- One of 16 stiffeners that spread the mooring force at an airship's nose into the cloth hull.
- Datum: front edge of the hull's cloth; distances along the cloth.
- It lies outside on 1 mm cloth. The cloth's inside curves at 4,358 mm radius for 2,320 mm, then at 8,594 mm for 3,000 mm.
- Cloth loops hold it down at 900, 2,620 and 5,120 mm.
- The nose cone lies on it and is held by one M6 screw at 160 mm, square to the surface. There is no access from inside.
- Load: 6.8 kN at the nose, so 425 N each, nearly square to the front end, both ways.
- Tube comes in 6 m lengths.
- 32 a year.

Cloth must not be cut, so the stiffener needs a broad, flat back. I roll 40 x 60 x 2 mm box tube in 6063-T6 with the 60 mm side on the cloth. Its inner wall follows the hull's two radii, and the whole length is 5.34 m, one piece from a 6 m tube.

The nose pulls 740 mm in front of the first loop: 425 N x 0.74 m = 315 N m, or 61 MPa. The alloy yields at about 170, which leaves room for a pull that the 16 do not share evenly.

A 2 mm wall is too thin for an M6 thread and its inside cannot be reached. So the outer wall has a 9 mm hole at 160 mm for a blind rivet nut. The part is painted.

Both sawn ends lie on the cloth, and a sharp edge there could cut it. So at each end the edge on the cloth is rounded to 1 mm, half the wall, before painting.

CAD program (FreeCAD, mm):

```python
"""Batten. The origin is on the hull's axis, y aft and z outward; the front edge of the cloth's inside is at y 619, z 496."""

import math
import FreeCAD as App
import Part
from FreeCAD import Vector

HULL_R = 6680  # to the inside of the cloth
CLOTH = 1  # coated polyester of 500 g/m2 with its seam tapes
PANEL = 3850  # length of a panel, to suit the cutting table
WAIST_Y = 19400  # the parallel body begins here and is two panels long
BOW_STEPS = [(2320, -30.5), (3000, -20), (PANEL, -10.5), (PANEL, -6), (PANEL, 0), (PANEL, -7)]  # length and turn of each panel
BATTEN = {"w": 40, "h": 60, "wall": 2}
CONE_SEAT = 160
RIVET_NUT_D = 9
END_R = 1  # on the sawn ends' edges that lie on the cloth


def sin(degrees):
    return math.sin(math.radians(degrees))


def cos(degrees):
    return math.cos(math.radians(degrees))


def ahead(spot, length, turn=0, left=0):
    """A spot is (u, v, heading). This is the spot one step further on, and so far to its left."""
    u, v, heading = spot
    chord = 2 * length / math.radians(turn) * sin(turn / 2) if turn else length
    end = heading + turn
    return u + chord * cos(heading + turn / 2) - left * sin(end), v + chord * sin(heading + turn / 2) + left * cos(end), end


def spots(start, steps):
    """A run is a first spot and steps of (length, turn): straights and arcs, each tangent to the last."""
    found = [start]
    for step in steps:
        found.append(ahead(found[-1], *step))
    return found


def point(spot, length=0, turn=0, left=0):
    """The point in the YZ plane that lies one step ahead of a spot."""
    y, z, _ = ahead(spot, length, turn, left)
    return Vector(0, y, z)


def edges_of(run, left=0):
    """The edges of a run, or of its parallel."""
    edges = []
    for spot, (length, turn) in zip(spots(*run), run[1]):
        a, b, c = (point(spot, length * f, turn * f, left) for f in (0, 0.5, 1))
        edges.append((Part.Arc(a, b, c) if turn else Part.LineSegment(a, c)).toShape())
    return edges


def bent_bar(run, left, w, h):
    """A solid bar, w thick in the YZ plane and h wide along x, whose centre line lies to the left of a run."""
    near, far = left - w / 2, left + w / 2
    found = spots(*run)
    start, end = (Part.LineSegment(point(spot, left=near), point(spot, left=far)).toShape() for spot in (found[0], found[-1]))
    face = Part.Face(Part.Wire([*edges_of(run, near), end, *edges_of(run, far)[::-1], start]))
    return face.translated(Vector(-h / 2, 0, 0)).extrude(Vector(h, 0, 0))


def bent(run, left, section):
    """A box tube whose centre line lies to the left of a run in the YZ plane."""
    w, h, wall = section["w"], section["h"], section["wall"]
    return bent_bar(run, left, w, h).cut(bent_bar(run, left, w - 2 * wall, h - 2 * wall))


BOW_END = spots((WAIST_Y, HULL_R, 180), [(length, -turn) for length, turn in BOW_STEPS[::-1]])[-1]
RINGS = spots((BOW_END[0], BOW_END[1], BOW_END[2] - 180), BOW_STEPS)  # where each ring of panels begins


def on_panel(ring, along, out=CLOTH):
    """A place on the top gore: z outward, y aft."""
    length, turn = BOW_STEPS[ring]
    y, r, heading = ahead(RINGS[ring], along, turn * along / length, out)
    return App.Placement(Vector(0, y, r), App.Rotation(Vector(1, 0, 0), heading))


BATTEN_RUN = (RINGS[0], BOW_STEPS[:2])
BATTEN_HOLE = on_panel(0, CONE_SEAT, CLOTH + BATTEN["w"])
part = bent(BATTEN_RUN, CLOTH + BATTEN["w"] / 2, BATTEN)
d = RIVET_NUT_D
depth = 10

hole = Part.makeCylinder(d / 2, depth, Vector(0, 0, 1 - depth))
piece = part.cut(hole.transformed(BATTEN_HOLE.toMatrix()))

# the lowest edge is the front end's, the furthest aft the other's
front = min(piece.Edges, key=lambda e: e.CenterOfMass.z)
aft = max(piece.Edges, key=lambda e: e.CenterOfMass.y)
result = piece.makeFillet(END_R, [front, aft])
Part.show(result)
```
